The rider's left foot rests on this plate of a wheelchair, which folds up sideways about a pivot that points forward. Five a year.

Datum: the pivot's axis, where it crosses the leg rest's tube. The axis rises 17° toward the front, and the plate with it; sizes are taken along the axis and square to it.

- Hinge barrel: steel, 36 mm in diameter, from 61 to 110 mm ahead of the datum. A flat on its underside, 14 mm below the axis, takes the plate permanently.
- Steel block behind the barrel: 15 mm to each side of the axis, from 60 mm ahead to 27 behind, and from 20 mm below the axis to 13 above. Its front corners have a 5 mm radius. The plate must come to rest on it when level from side to side. Two M6 nuts with their bolt ends stand out 10 mm from its inboard side, beginning 13 mm behind the datum.
- The chair's middle, where the opposite plate begins, is 200 mm inboard.
- Load: 1,180 N down, 105 mm inboard and 55 ahead.
- Shoes must not slip.

The plate is a cantilever, with the whole rider 105 mm from its pivot. It is laser-cut from 5 mm S355, bent once, and welded to the barrel.

A notch lets it pass the block. The notch's edge, 15 mm from the axis, meets the block's side when the plate is level from side to side, and that is the stop. The thrust there is 1,180 N x 105 mm / 16.5 mm = 7.5 kN, with the load taken square to the plate, which is under 5% too much. Over some 60 x 5 mm of edge that is 25 MPa.

The plate falls 17° to the rear, so a shoe needs a friction of tan 17° = 0.31 to stay on it, and wet painted steel does not promise that. Slots from front to back would give grip sideways only, and a foot could slide off the rear edge. So twelve slots, 30 x 9 mm, run from side to side, in four rows of three, and the sole presses into them. If the paint gave no friction at all, the whole rider would push 1,180 N x sin 17° = 345 N down the slope. A shoe 100 mm wide covers some 250 mm of the slots' rear edges, so each millimetre holds 1.4 N, which a rubber sole bears. The edges are deburred, but not rounded. Sideways the plate is level, and the slots' ends give grip enough.

The slots are short, to leave two bridges 18 mm wide in each row, which carry the load forward to the lip. In the front row, 25 mm ahead of the load, these two alone would see 1,180 N x 25 mm / 150 mm3 = 197 MPa, where S355 bears 355. Beside the notch only 63 mm of plate is left, under 1,180 N x 90 mm = 106 N m. Flat, it would see 400 MPa and yield; the front lip, turned down to 24 mm, brings the bending stress to about 150.

The plate reaches 192 mm inboard, 8 mm short of the middle. It is 134 mm from front to back, with a 30 mm radius at the inner rear corner.

The model, in build123d:

```python
"""Left footplate."""

from build123d import *

Z = Vector(0, 0, 1)
CUT = Mode.SUBTRACT
BLOCK_HALF = 15
BLOCK_FRONT = 60
BLOCK_CORNER = 5
KNUCKLE_FLAT = 14
SPRING_GAP = 1
FOOT_T, FOOT_REACH, FOOT_FRONT = 5, 192, 124


def outline(points):
    """A polygon; a third number rounds that corner."""
    with BuildSketch() as sketch:
        with BuildLine():
            Polyline(*[p[:2] for p in points], close=True)
        make_face()
        for p in points:
            if len(p) > 2 and p[2]:
                fillet(sketch.vertices().sort_by_distance((*p[:2], 0))[0], p[2])
    return sketch.sketch


def slab(plane, points, start, end, mode=Mode.ADD):
    extrude(plane.offset(start) * outline(points), end - start, dir=plane.z_dir, mode=mode)


def folded(line, t, r):
    """The section of a bent sheet: line is one face, the sheet lies to its left, r is the inside radius."""
    ways = [(Vector(b) - Vector(a)).normalized() for a, b in zip(line, line[1:])]
    near, far = [], []
    for k, p in enumerate(line):
        a, b = ways[max(k - 1, 0)], ways[min(k, len(ways) - 1)]
        q = Vector(p) + (Z.cross(a) + Z.cross(b)) * (t / (1 + a.dot(b)))
        turn = a.cross(b).Z
        radii = (0, 0) if abs(turn) < 1e-6 else (r + t, r) if turn > 0 else (r, r + t)
        near.append((*p, radii[0]))
        far.append((q.X, q.Y, radii[1]))
    return near + far[::-1]


hand = 1

with BuildPart() as part:
    top, t, edge, notch = -KNUCKLE_FLAT, FOOT_T, -BLOCK_HALF, -BLOCK_FRONT - SPRING_GAP
    slab(Plane.YZ, folded([(10, top), (-FOOT_FRONT, top), (-FOOT_FRONT, top - 24)], t, 2 * t), -FOOT_REACH, 16)
    slab(Plane.XY, [(16, -FOOT_FRONT - 1), (16, notch, 2), (edge, notch, BLOCK_CORNER + SPRING_GAP), (edge, 10, 2), (-FOOT_REACH, 10, 30), (-FOOT_REACH, -FOOT_FRONT - 1)], top - 25, 0, Mode.INTERSECT)
    fillet(part.edges().filter_by(Axis.Y).group_by(Axis.Z)[0], 5)
    with BuildSketch(Plane.XY.offset(top)):
        with Locations((-105, -50)):
            with GridLocations(48, 20, 3, 4):
                SlotOverall(30, 9)  # grip slots, across the slope
    extrude(amount=-t, mode=CUT)
    if hand < 0:
        mirror(about=Plane.YZ, mode=Mode.REPLACE)

result = part.part
```
